To lie level in the water, a small submarine has weights that can be shifted fore and aft inside its two skids.
- Each skid is a pipe of 39 mm bore with an M6 threaded rod on its axis.
- Three weights sit on each rod, clamped between nuts; together they may take up 75 mm of it.
- Each must weigh 0.16 to 0.18 kg.
- They come out with the rod through the pipe's end, past cemented joints that may have a small bead, and past an M39 x 1.5 inner thread, 37.4 mm across its crests.
- Dry air, with damp after a leak.
- Six a year.

Plain steel bar is dense enough: a disc 37 mm across and 21 mm long with a 6.6 mm hole weighs 0.171 kg. Three make a stack of 63 mm, inside the 75 allowed.

The diameter passes the end's thread with 0.2 mm all round, and leaves 1 mm in the pipe. That holds only for weights in line: the hole has 0.6 mm of play on the rod, so two neighbours can be clamped to measure 37.6 mm across, and they then jam in the thread. Lay the three in a piece of angle bar while the nuts are tightened. With the 1 mm chamfers on both outer edges, the weights slide past a bead of cement instead of catching on it. The hole is a normal clearance for M6, so a weight runs along the thread by hand and the nuts do the holding.

Turned from bar, it needs one diameter, two chamfers and a drilled hole. Zinc plating, 8 µm, is enough for a place that is only damp after a leak.

CAD program (CadQuery, mm):

```python
"""Trim weight."""

import cadquery as cq

CLEAR = {2.5: 2.9, 3: 3.4, 6: 6.6}  # ISO 273 medium
TRIM_D = 37
TRIM_L = 21


def ring(d, bore, length, edge):
    """Plain ring that stands on z = 0, its outer edges broken."""
    return (
        cq.Workplane("XY")
        .circle(d / 2)
        .extrude(length)
        .faces("<Z or >Z")
        .edges()
        .chamfer(edge)
        .cut(cq.Workplane("XY").circle(bore / 2).extrude(length))
    )


result = ring(TRIM_D, CLEAR[6], TRIM_L, 1)
```
